- Carries one row of magnets on a servo motor's shaft and closes their magnetic circuit.
- Datum: shaft axis and the core's front face.
- Shaft seat: 16.03 ±0.004, ground, no key. Two cores sit end to end, each 11 long.
- Eight bonded magnets: inner radius 17.55, each 40° wide and 10.9 long, evenly spaced. They must be placed without measuring.
- The second core is turned 7.5° from the first; a jig must be able to hold that angle during pressing.
- The finished rotor must be balanced without cutting magnets.
- Peak torque 1.91 N m a core; up to 6000 rpm. Low inertia is wanted.
- Dry, up to about 100 °C.
- Two a motor, 40,000 a year.

The core has to conduct flux and repeat 40,000 times a year with one constant section, which is what pressing and sintering iron powder does well. Only the bore is reamed afterwards, to 16 mm, for a 0.03 mm press fit on the shaft.

The outside is 17.5 mm in radius, leaving 0.05 mm for the bond. Eight ribs, 1.4 mm wide and 0.6 high, stand in the 1.5 mm gaps between magnets. They locate each magnet and are too low to bridge much flux.

Eight 3.5 mm holes on a 12.8 mm radius do three jobs: the jig's pins hold the 7.5° stagger, balancing putty goes into them, and they take out iron. About 3 mm of metal remains on either side of each hole, towards the bore and towards the magnets. The bore's edges are chamfered by 0.3 mm to start the press fit.

The part in CadQuery (millimetres):

```python
"""Rotor core."""

import cadquery as cq

EDGE = 0.3
CORE_SEAT_D = 16
POLES = 8
CORE_R, CORE_LENGTH = 17.5, 11
CORE_RIB_W, CORE_RIB_H, CORE_HOLE_D, CORE_HOLE_R = 1.4, 0.6, 3.5, 12.8


core = (
    cq.Workplane("XY")
    .circle(CORE_R)
    .extrude(CORE_LENGTH)
    .polarArray(CORE_R, 180 / POLES, 360, POLES)
    .rect(2 * CORE_RIB_H, CORE_RIB_W)  # ribs between the magnets
    .extrude(CORE_LENGTH)
    .faces(">Z")
    .workplane()
    .hole(CORE_SEAT_D)
    .edges("%CIRCLE")
    .filter(lambda e: e.radius() < CORE_HOLE_R)
    .chamfer(EDGE)
    .faces(">Z")
    .workplane()
    .polarArray(CORE_HOLE_R, 0, 360, POLES)
    .hole(CORE_HOLE_D)  # for the stagger jig's pins and for balancing putty
)

result = core
```
